Three corners of a quadcopter use this arm, and some are mirror images of the others, so one part must suit both hands. That makes 60,000 a year.

Datum: the motor's axis, x outward along the arm. The motor's base is 32 mm across and takes four M3 screws from below, on a 19 mm circle at 45 degrees; 16 mm circles must fit too. A 5.7 mm screw head hangs 1.4 mm below its centre.

Two plates clamp the root from about x -155 inward, with M3 bolts at (-162.8, 5.5) and (-162.3, -5.7). The opposite arm begins at the aircraft's middle plane, which crosses the axis at x -181, 56 degrees to it. A stand bears on the root near that plane, on a flat square to it, 4.6 mm past the first bolt.

A brace below needs M3 threads at (-42.5, -8.2) and (-34, -8.2). Three 2.2 mm wires lie on top.

The motor lifts 30 N; keep its rise under 4 mm.

Stiffness sets the section. In 7075-T6, 10 wide and 7 thick, the motor rises at most 3.1 mm over the free 155 mm, even counted as slotted all the way. The stress at the innermost slot is 30 N x 123 mm / 47 mm³ = 78 MPa.

Five slots of 18 x 4 mm take weight out of the middle, where the wires cover them. They leave 3 mm on each side.

I rout it from sheet, since 3.2 mm holes are too small to punch through 7 mm. The outline's edges get a 0.5 mm chamfer on both faces, which spares the tape and makes the arm the same either way up.

The motor holes are slots 3.2 wide that cover circles of 16 to 19 mm. A 7.25 mm centre hole clears the hanging screw head. A side lug carries two 4.2 mm holes for press nuts, with 5.3 mm from their centres to its edge. The nuts must be hardened ones: 7075-T6 has about 87 HRB, and ordinary steel press nuts take sheet only up to about 80.

The model, in build123d:

```python
"""Arm. The same either way up. With spare_lug True it is the fourth corner's arm, a part of its own with a second, undrilled lug."""

import math
from build123d import *

MOTOR_X, MOTOR_Y = 150, 122.5
ARM_ANGLE = 34  # from the aircraft's x axis, which is square to its middle plane
M3_CLEAR = 3.2
PRESS_NUT_HOLE = 4.2
ARM_T = 7
MID_POST = (12, 36)
ARM_BOLT = (18.6, 27)  # the second bolt of each arm
ARM_W, ARM_CHAMFER = 10, 0.5
ARM_LUG = [(-54, ARM_W / 2, 4), (-47, 13.5, 3), (-29, 13.5, 3), (-24, ARM_W / 2, 2)]
ARM_TIP = [(-18.5, ARM_W / 2, 3), (-14, 8, 4), (-8, 13.2, 3.5), (-2, 10, 2), (2, 10, 2), (8, 13.2, 3.5), (12.5, 9, 2), (20.5, 6.5, 12), (26.5, 0, 3)]
ARM_ROOT = [(23.6, 31.1, 2), (23.3, 24.5, 3), (16.5, 21.6, 3), (5.3, 33, 3), (0.1, 33, 1), (0.1, 40.6, 1), (19, 40.6, 4)]  # in the aircraft's frame
ARM_WINDOW = [(12.5, -4.2, 1.5), (20.5, -1.9, 1.5), (20.5, 1.9, 1.5), (12.5, 4.2, 1.5)]
ARM_SLOT, ARM_SLOTS, ARM_SLOT_PITCH, ARM_SLOT_X = (18, 4), 5, 21.5, -73  # they lighten the arm under its wires
LUG_X, LUG_Y = (-42.5, -34), 8.2
MOTOR_PCD, SMALL_PCD, MOTOR_PORT = 19, 16, 7.25  # standard motor seat


def sin(angle):
    return math.sin(math.radians(angle))


def cos(angle):
    return math.cos(math.radians(angle))


def outline(corners):
    """A polygon whose corners (x, y, radius) are rounded."""
    with BuildSketch() as sketch:
        Polygon(*[corner[:2] for corner in corners], align=None)
        for radius in sorted({r for _, _, r in corners if r}):
            fillet([v for v in sketch.vertices() if any(r == radius and math.hypot(v.X - x, v.Y - y) < 1e-6 for x, y, r in corners)], radius)
    return sketch.sketch


def both_ends(corners):
    return corners + [(x, -y, r) for x, y, r in reversed(corners) if y]


def on_arm(x, y):
    """A point of the aircraft in the rear left arm's coordinates."""
    x, y = x - MOTOR_X, y - MOTOR_Y
    return x * cos(ARM_ANGLE) + y * sin(ARM_ANGLE), y * cos(ARM_ANGLE) - x * sin(ARM_ANGLE)


def arm_outline(spare_lug):
    lug = [(x, -y, r) for x, y, r in reversed(ARM_LUG)]
    return outline(ARM_LUG * spare_lug + both_ends(ARM_TIP) + lug + [(*on_arm(x, y), r) for x, y, r in ARM_ROOT])


spare_lug = False

with BuildPart() as arm:
    with BuildSketch():
        add(arm_outline(spare_lug))
        add(outline(ARM_WINDOW), mode=Mode.SUBTRACT)
        with Locations((ARM_SLOT_X, 0)):
            with GridLocations(ARM_SLOT_PITCH, 0, ARM_SLOTS, 1):
                SlotOverall(*ARM_SLOT, mode=Mode.SUBTRACT)
        with PolarLocations((MOTOR_PCD + SMALL_PCD) / 4, 4, 45):
            SlotCenterToCenter((MOTOR_PCD - SMALL_PCD) / 2, M3_CLEAR, mode=Mode.SUBTRACT)
    extrude(amount=ARM_T / 2, both=True)
    faces = arm.faces().filter_by(Axis.Z)
    chamfer([edge for face in faces for edge in face.outer_wire().edges()], ARM_CHAMFER)
    Hole(MOTOR_PORT / 2)
    with Locations(on_arm(*MID_POST), on_arm(*ARM_BOLT)):
        Hole(M3_CLEAR / 2)
    with Locations(*[(u, -LUG_Y) for u in LUG_X]):
        Hole(PRESS_NUT_HOLE / 2)

result = arm.part
```
